- Joins the elbow drive of a boxing robot to its hollow fist.
- Datum: elbow axis (x) at mid-drive; y across the hand, z up the arm, mm.
- Elbow: two discs with outer faces at x ±22.5, each with a 10 mm centring ring and M2 threads on a 16 mm circle. Four screws a side are used.
- A cross post, 45 long with M3 ends, at z −28.
- Fist: inner faces at x 19 (back) and z −132 (end). Its screw rails have outer faces at y ±27, with pilot holes at (x, z) = (15.5, −79), (15.5, −107), (−6, −128.5).
- Loads: 60 N along the arm at the knuckles, z −142; 20 N there along x.
- Elbow swing: −10° to 120°.
- 400 a year.

The elbow is gripped from the x sides and the fist from the y sides. One blank of 2 mm 5052-H32 does both: a web at the wrist, two ears folded up and two cheeks folded down, a quarter turn apart. Laser and press brake suit 400 a year, with a mandrel for the closely placed folds.

The ears are closed rings of 10.5 mm radius with eight holes. The side load's moment, 20 × 0.142 = 2.8 N m, becomes about 63 N in each ear, 45 mm apart.

Each cheek is an L that follows the back and end of the fist, 0.4 mm inside its skin, and so reaches all three screws. The long leg is 14.6 mm wide. At the upper screw hole the side load bends it to about 9 N/mm² (20 N × 63 mm, over two cheeks), without help from the fist.

The model, in build123d:

```python
"""Forearm. Ears up to the elbow, cheeks down into the fist."""

from math import cos, radians, sin
from build123d import *

T = 1.5
THICK = 2.0
M2_CLEAR = 2.4
M3_CLEAR = 3.4
HORN_CIRCLE = 8
YOKE = 22.5
BOSS_HOLE = 10.2
EAR_R = 10.5  # ears
EIGHT = range(0, 360, 45)
WRIST, POST_Z, WRIST_W, WRIST_HOLE = 62, 28, 47, 22
CHEEK_Y = 27
FIST_X = 22
FIST_Z = 135
FIST_WALL = 3
FIST_TIP = -27
FIST_GAP = 0.4
CHEEK_SCREWS = [(15.5, -79), (15.5, -107), (-6, -128.5)]
X, Y, Z = Vector(1, 0, 0), Vector(0, 1, 0), Vector(0, 0, 1)
CUT = Mode.SUBTRACT


def contour(*corners):
    """A closed outline through corners (x, y), or (x, y, radius) where it is rounded."""
    points = [c[:2] for c in corners]
    if sum(a[0] * b[1] - b[0] * a[1] for a, b in zip(points, points[1:] + points[:1])) < 0:
        points.reverse()
    with BuildSketch() as outline:
        Polygon(*points, align=None)
        for x, y, radius in (c for c in corners if len(c) == 3):
            fillet(outline.vertices().sort_by_distance((x, y, 0))[0], radius)
    return outline.sketch


def both_sides(*half):
    """The corners of an outline that is symmetric about x = 0, from those of one half."""
    return [*half, *((-c[0], *c[1:]) for c in reversed(half) if c[0])]


def holes(places, d):
    with Locations(*places):
        Circle(d / 2, mode=CUT)


def on_circle(angles, centre=(0, 0), turn=0):
    return [(centre[0] + HORN_CIRCLE * cos(radians(a + turn)), centre[1] + HORN_CIRCLE * sin(radians(a + turn))) for a in angles]


def horn_holes(angles, centre=(0, 0), turn=0):
    holes([centre], BOSS_HOLE)
    holes(on_circle(angles, centre, turn), M2_CLEAR)


def facing(y):
    """The plane at y on which x and z are drawn; it extrudes toward -y."""
    return Plane.XZ.offset(-y)


def cheeks(inside, t=T):
    return facing(-inside), facing(inside + t)


def flanks(inside, t=T, middle=0):
    return Plane.YZ.offset(middle + inside), Plane.YZ.offset(middle - inside - t)


def bend(start, end, first, second, t=T):
    """A square bend about the line from start to end, between the flats that face first and second."""
    start, end = Vector(start), Vector(end)
    across = Face(Wire.make_polygon([start + first * t, start + first * 2 * t, end + first * 2 * t, end + first * t]))
    add(Solid.revolve(across, 90, Axis(start, first.cross(second))))


ear_x, ear_z, ear_y = YOKE - THICK, 2 * THICK - WRIST, WRIST_W / 2
cheek_y, cheek_z = CHEEK_Y - THICK, -WRIST - THICK
back, bottom = FIST_X - FIST_WALL - FIST_GAP, FIST_WALL + FIST_GAP - FIST_Z
with BuildPart() as forearm:
    with BuildSketch(Plane.XY.offset(-WRIST)):
        add(contour(*both_sides((back, -cheek_y), (back, -ear_y), (ear_x, -ear_y), (ear_x, ear_y), (back, ear_y), (back, cheek_y))))
        holes([(0, 0)], WRIST_HOLE)
    extrude(amount=THICK)
    with BuildSketch(*flanks(YOKE, THICK)):
        add(contour(*both_sides((ear_y, ear_z), (ear_y, -50, 1), (19, -50, 1), (10, -21, 1), (14.5, -15, 1), (10, 2))))
        Circle(EAR_R)
        horn_holes(EIGHT)
        holes([(0, -POST_Z)], M3_CLEAR)
    extrude(amount=THICK)
    with BuildSketch(*cheeks(CHEEK_Y, THICK)):
        add(contour((-back, cheek_z), (back, cheek_z), (back, bottom, 10), (FIST_TIP + 1, bottom, 0.5), (-21, -125.5, 2), (4, -120, 9), (4, -72, 17), (-back, -70, 1)))
        holes(CHEEK_SCREWS + [(9, -123)], M2_CLEAR)
    extrude(amount=THICK)
    for s in (1, -1):
        bend((s * ear_x, -ear_y, ear_z), (s * ear_x, ear_y, ear_z), -Z, X * s, THICK)
        bend((-back, s * cheek_y, cheek_z), (back, s * cheek_y, cheek_z), Z, Y * s, THICK)

result = forearm.part
```
